Please design the cover for the right side of the loader's rear box. It closes the box against mud and knocks, and lets in cooling air. A yard fitter takes it off alone.

Datum: the box's upright rear corner, at its lower edge; x forward, z up, in mm. The flat frame behind the cover runs from z 0 to the lid at 464. Its front end leans from x 429 at the bottom to x 719 at the top. Behind the corner the frame turns in by 40° and ends after 121 mm.

Tapped M8 holes lie at (20, 22), (20, 237), (20, 449), (354, 449), (683, 449), (555, 249), (217, 22) and (415, 22), and on the slanted face 92 mm behind the corner at z 22, 237 and 449. A fan with a 172 mm airway and a filter mat sits behind (200, 118). Stones and fingers must stay out. 120 a year.

One sheet covers both faces, so there is no joint at the corner that gets knocked most. It is 3 mm DC01, laser-cut and bent once by 40° with a 3 mm inside radius. It weighs about 7.3 kg, which one person can hold while starting the bolts. Powder coat protects it.

The front edge follows the frame's lean. The slanted flap stops 3 mm short of the tail corner, which leaves room for the cover next to it. Eleven 9 mm holes give the M8 bolts some play against the welded frame.

The air inlet is cut into the sheet itself, so there is no separate grille to lose. Eight rings of 5 mm slots fill the 172 mm circle, with 4.5 mm bars between them and ten 4 mm spokes. That leaves about 11,000 mm² open, nearly half the circle, while a finger or a stone over 5 mm cannot pass.

The model, in build123d:

```python
"""Right panel, drawn as the left one and mirrored.

x runs forward and z up, but from the loader's own origin: the brief's datum, the rear corner's lower end, lies at (-685, -445, 133).
"""

import math
from build123d import *

CLEAR = {3: 3.4, 4: 4.5, 5: 5.5, 6: 6.6, 8: 9, 10: 11, 12: 13.5, 16: 17.5}  # clearance holes, ISO 273 medium


def polar(radius, angle, centre=(0, 0)):
    return centre[0] + radius * math.cos(math.radians(angle)), centre[1] + radius * math.sin(math.radians(angle))


def turned(point, angle, centre=(0, 0)):
    """The point of a frame that stands at centre, turned by angle."""
    return polar(point[1], angle + 90, polar(point[0], angle, centre))


def tan(angle):
    return math.tan(math.radians(angle))


def bearing_to(a, b):
    return math.degrees(math.atan2(b[1] - a[1], b[0] - a[0]))


HEIGHT, BELLY_Z = 600, 133
PANEL = 3
PANEL_BEND = 3
RIM_Z = HEIGHT - PANEL
BOX_Y, TAIL_X, CORNER_X, CORNER_ANGLE = 445, -778, -685, 40
WING_X, WING_ANGLE = -256, 58


def wing_x(z):
    """Where the box's leaning front face lies at height z."""
    return WING_X + (z - BELLY_Z) / tan(WING_ANGLE)


def box_corners(inset):
    """The two rear corners of the box's left side in plan, inset from the panels' outside."""
    tail_y = BOX_Y - (CORNER_X - TAIL_X) * tan(CORNER_ANGLE)
    return (CORNER_X + inset * tan(CORNER_ANGLE / 2), BOX_Y - inset), (TAIL_X + inset, tail_y - inset * tan(45 - CORNER_ANGLE / 2))


BOLT_ROWS = (155, 370, 582)
PANEL_BOLTS = [*[(-665, z) for z in BOLT_ROWS], (-331, BOLT_ROWS[2]), (-2, BOLT_ROWS[2]), (-130, 382), (-468, BOLT_ROWS[0]), (-270, BOLT_ROWS[0])]
CORNER_BOLT = 92  # along the slanted corner
GRILLE, GRILLE_D, GRILLE_RINGS, GRILLE_SPOKES, GRILLE_PITCH, GRILLE_SLOT = (-485, 251), 172, 8, 10, 9.5, 5


def outline(corners):
    """A face through corners (x, y) or (x, y, radius)."""
    with BuildSketch() as face:
        Polygon(*[c[:2] for c in corners], align=None)
        for x, y, radius in (c for c in corners if len(c) > 2):
            fillet(face.vertices().sort_by_distance((x, y, 0))[0], radius)
    return face.sketch


def folded(line, t, r):
    """The section of a sheet t thick that lies to the left of the line, bent with the inside radius r."""
    ways = [bearing_to(a, b) for a, b in zip(line, line[1:])]
    near, far = [line[0]], [polar(t, ways[0] + 90, line[0])]
    for corner, before, after in zip(line[1:], ways, ways[1:]):
        bend = (after - before + 180) % 360 - 180
        near.append((*corner, r + t * (bend > 0)))
        far.append((*polar(t / math.cos(math.radians(bend / 2)), before + bend / 2 + 90, corner), r + t * (bend < 0)))
    return outline([*near, line[-1], polar(t, ways[-1] + 90, line[-1]), *far[::-1]])


def holes(places, d):
    with BuildSketch() as face:
        with Locations(*places):
            Circle(d / 2)
    return face.sketch


def along(at, axis, x_dir=None):
    return Plane(at, x_dir=x_dir, z_dir=axis).location


def corner_bolt(s, z, inset=0):
    """The place of a bolt on the box's slanted rear corner."""
    x, y = turned((-CORNER_BOLT, -inset), CORNER_ANGLE, (CORNER_X, BOX_Y))
    nx, ny = polar(1, CORNER_ANGLE + 90)
    return along((x, s * y, z), (nx, s * ny, 0))


def grille():
    with BuildSketch() as face:
        for k in range(GRILLE_RINGS):
            Circle(GRILLE_D / 2 - k * GRILLE_PITCH)
            Circle(GRILLE_D / 2 - k * GRILLE_PITCH - GRILLE_SLOT, mode=Mode.SUBTRACT)
        with PolarLocations(0, GRILLE_SPOKES // 2, angular_range=180):
            Rectangle(GRILLE_D + 2, 4, mode=Mode.SUBTRACT)
    return face.sketch


def make_left_panel():
    side, tail = box_corners(0)
    with BuildPart() as p:
        extrude(Plane.XY.offset(BELLY_Z) * folded([(100, BOX_Y), side, polar(3, CORNER_ANGLE, tail)], PANEL, PANEL_BEND), RIM_Z - BELLY_Z, dir=(0, 0, 1))
        with BuildSketch(Plane.XZ.offset(-BOX_Y)):
            add(outline([(WING_X, BELLY_Z), (110, BELLY_Z), (110, RIM_Z), (wing_x(RIM_Z), RIM_Z)]))
            add(holes(PANEL_BOLTS, CLEAR[8]))
            add(Pos(*GRILLE) * grille())
        extrude(amount=PANEL, mode=Mode.SUBTRACT)
        with Locations(*[corner_bolt(1, z) for z in BOLT_ROWS]):
            Hole(CLEAR[8] / 2, PANEL + 1)
    return p.part


with BuildPart() as p:
    add(make_left_panel())
    mirror(about=Plane.XZ, mode=Mode.REPLACE)

result = p.part
```
